Each road wheel of our tracked carrier turns on a fixed axle between two aluminium side plates. There are 12 in a vehicle, 120 a year.

Datum is the wheel's centre on the axis. The plates' inner faces are at ±55 mm. Each has a round seat, 20.1 mm across and 3 mm deep, and behind it a countersunk hole for an M8 x 20 screw through the rest of its 10 mm. Two ball bearings, 20 mm bore and 12 wide, sit with their centres at ±37. Their inner rings, a tube between them and a spacer at each end fill the 110 mm exactly and must end up clamped.

The wheel carries 370 N standing and 1.1 kN on a crest. The axle itself doesn't turn. Expect mud and water.

The bearings fix the diameter, and strength follows easily: half of 1.1 kN acts 18 mm from each plate, 9.9 N m, which bends a 20 mm bar with 13 MPa. Plain C45, turned and zinc plated, is ample.

Length matters more. The seats' floors are 116 mm apart, and the axle is 115.2 mm long, 0.4 mm short at each end. The screws therefore pull the plates against the spacers and clamp the inner rings; a longer axle would take the clamping itself and leave the rings loose.

The journal is one plain diameter of 19.99 mm from end to end, zinc included: for a coat of 8 µm it is turned to 19.974 mm, or it would no longer enter the bearings. It slips into bearings and seats, and is turned in one chucking. M8 threads 16 mm deep take the 12.6 mm that the screws reach in. The ends have 0.6 mm chamfers to lead into the bearings.

The model, in CadQuery:

```python
"""Wheel axle."""

import cadquery as cq

WHEEL_BEARING = (20, 42, 12)  # 6004
AXLE_D, AXLE_PILOT = WHEEL_BEARING[0], 3
PLATE_IN = 55
COARSE = {3: 0.5, 4: 0.7, 5: 0.8, 6: 1, 8: 1.25, 10: 1.5, 12: 1.75, 16: 2, 20: 2.5}


def tapped(body, face, thread, depth):
    """Blind threads, drilled two pitches deeper."""
    drill = round(thread - COARSE[thread] + 0.01, 1)
    return (
        body.faces(face)
        .workplane(origin=(0, 0, 0))
        .cboreHole(drill, thread, depth, depth + 2 * COARSE[thread])
    )


AXLE_HALF, AXLE_THREAD, JOURNAL = PLATE_IN + AXLE_PILOT - 0.4, 16, AXLE_D / 2 - 0.005

axle = cq.Workplane("XY").cylinder(2 * AXLE_HALF, JOURNAL).edges("%CIRCLE").chamfer(0.6)
for end in (">Z", "<Z"):
    axle = tapped(axle, end, 8, AXLE_THREAD)

result = axle
```
